A record cleaning arm is a balanced beam whose brush should press on the record with about 2 g. Without this weight the front is far too heavy. The weight must return 290 to 315 g mm about the pivot, and nobody will adjust it later.

It is bonded under the beam's tail, a flat aluminium strip 12 mm wide that ends 38 mm behind the pivot's axis. Seen from above, the strip's corners there are rounded to 0.7 mm. The pivot's own flange takes up the first 4 mm. Seen from above, the weight must not show beyond the strip. Jaws centre it on the strip's edges while the glue cures, since a weight off to one side makes the brush press unevenly. It should hang below the strip, which helps the arm to right itself.

Living room use, touched now and then. Quantity: 10,000 a year.

The tail is short, so density matters. An aluminium block 5 mm thick under the whole tail would return only about 115 g mm. Steel does it easily: 25.4 × 12 × 5 mm × 0.00785 g/mm³ = 12 g. Flush with the tail's end, its centre is 25.3 mm behind the pivot, which gives 303 g mm.

The part is a slice of cold-drawn mild steel flat bar. The bar's section, 25.4 × 5 mm with 0.5 mm corner radii, sets length and thickness. The saw sets the 12 mm width, which matches the strip, so the jaws can line up both. Seen from above, square corners would show 0.3 mm beyond the strip's rounded ones at the tail. So the slice's four upright edges are ground or milled to a 0.7 mm chamfer, which costs 1 g mm. Its flat joins the two ends of the strip's radius and so lies within it, by 0.2 mm at the middle. A chamfer is simpler to cut than a radius, and with all four cut the slice fits either way round. There is no hole, screw or groove, because nothing is ever adjusted.

The section and density of the bar hardly vary, and 0.2 mm of saw error changes the moment by 5 g mm, inside the band. The slices are tumbled to take off the burr, then plated with nickel and chrome against rust.

CAD program (CadQuery, mm):

```python
"""Counterweight. The origin is its centre, 25.3 mm behind the pivot's axis; Y runs along the strip."""

import cadquery as cq

EDGE = 0.5  # the usual chamfer or radius
CORNER = 0.7  # chamfer of the upright edges, as large as the strip's corner radius and so within it
BEAM_W = 12
WEIGHT_L, WEIGHT_T = 25.4, 5  # 12 g of steel leave 2.2 g on the brush

result = cq.Workplane("XY").box(BEAM_W, WEIGHT_L, WEIGHT_T).edges("|Z").chamfer(CORNER).edges("|X").fillet(EDGE)
```
